- Floor of a narrow electrical cabinet, 1070 mm deep. It joins the frame and carries about 169 kg on four casters, some 415 N each.
- Datum: floor level under the cabinet's middle; x across, y to the rear, z up.
- Casters: 69 high, plates 60 square, at (±76, ±488), each with four M6 at 46 centres.
- Side rails: steel, inner faces at x = ±148, joined to it along its whole length.
- Posts, 20 x 25, stand on it at (±140, ±495.5), with their feet at z = 72.
- Floor brackets: M8 at x = ±100, z = 51, on the front and rear faces.
- Cable entry: plate 220 x 150 centred at (0, 335), with four M5 at 200 x 130. Five power cables pass.
- Door straps: M5 studs at (-10, -501) and (10, 501).
- Stowed plates: M8 at (±15, 20) and (±15, 55).
- Indoors; 500 a year.

The deck must join two rails, take four wheel loads and offer upright faces for the floor brackets. One folded sheet does all three. I cut it from 3 mm S235 by laser and fold it twice, which needs no die at 500 a year.

Its top lies at z = 72, so the underside meets the casters at 69. Front and rear edges turn down 42 mm, to z = 30. These flanges stiffen the edges next to the wheels and carry the 9 mm holes for the M8 floor bolts, with 16.5 mm of steel below each hole. The long edges stay flat, because the rails are welded there and stiffen them. The sheet is 296 mm wide to fit between the rails.

The cable opening is 180 x 110 mm with 6 mm corners, so the entry plate laps it by 20 mm all round. Caster holes are 6 mm for pressed studs, so that nuts go on from below. Every hole is cut in the flat blank.

The part in CadQuery (millimetres):

```python
"""Deck. Here z = 0 is its top face, 72 above the floor; x and y are as in the cabinet."""

from itertools import product as combinations
import cadquery as cq

CLEAR = {3: 3.2, 4: 4.5, 5: 5.5, 6: 7, 8: 9, 12: 13}  # holes for screws
CLINCH_HOLE = 6.4
STUD_D = 6
BOND_STUD_D = 5
WIDTH = 300
DEPTH = 1070
SIDE_X, FRONT_Y = WIDTH / 2, -DEPTH / 2
BASE_Z, DECK_Z, DECK_T = 30, 72, 3
ANCHOR_X, ANCHOR_Z, ANCHOR_HOLE = 100, 51, 9  # M8 for the floor brackets
EYE_THREAD = 8
RAIL_T = 2
JOINER_PITCH = 30
JOINER_YS = (20, 55)  # both plates are stowed on the deck, behind the lower side panels
JOINER_BOLTS = [(s * JOINER_PITCH / 2, y) for y in JOINER_YS for s in (-1, 1)]
GLAND_Y = 335
GLAND_OPENING = (180, 110)
GLAND_R = 6
GLAND_SCREWS = [(x, y) for x in (-100, 100) for y in (-65, 65)]
CASTER_X = 76
CASTER_Y = 488
CASTER_HOLES = 46
CASTER_STUDS = [(s * CASTER_X + u * CASTER_HOLES / 2, t * CASTER_Y + v * CASTER_HOLES / 2) for s, t, u, v in combinations((-1, 1), repeat=4)]
CHECK_DECK = (-10, -501)


def block(depth, height, r):
    """Block as wide as the deck, standing on the flange ends, with its top front and back edges rounded."""
    return (
        cq.Workplane("XY", origin=(0, 0, BASE_Z - DECK_Z))
        .box(2 * (SIDE_X - RAIL_T), depth, height, centered=(True, True, False))
        .edges("|X and >Z")
        .fillet(r)
    )


def make_deck():
    drop = DECK_Z - BASE_Z
    gland = (
        cq.Workplane("XY", origin=(0, GLAND_Y, 0))
        .rect(*GLAND_OPENING)
        .extrude(DECK_T, both=True)
        .edges("|Z")
        .fillet(GLAND_R)
    )
    return (
        block(DEPTH, drop, 2 * DECK_T)
        .cut(block(DEPTH - 2 * DECK_T, drop - DECK_T, DECK_T))
        .copyWorkplane(cq.Workplane("XZ", origin=(0, FRONT_Y, 0)))
        .pushPoints([(x, ANCHOR_Z - DECK_Z) for x in (-ANCHOR_X, ANCHOR_X)])
        .hole(ANCHOR_HOLE)
        .copyWorkplane(cq.Workplane("XY"))
        .pushPoints(CASTER_STUDS)
        .hole(STUD_D)
        .pushPoints(JOINER_BOLTS)
        .hole(CLEAR[EYE_THREAD])
        .pushPoints([CHECK_DECK, (-CHECK_DECK[0], -CHECK_DECK[1])])
        .hole(BOND_STUD_D)
        .pushPoints([(x, GLAND_Y + y) for x, y in GLAND_SCREWS])
        .hole(CLINCH_HOLE)
        .cut(gland)
    )


result = make_deck()
```
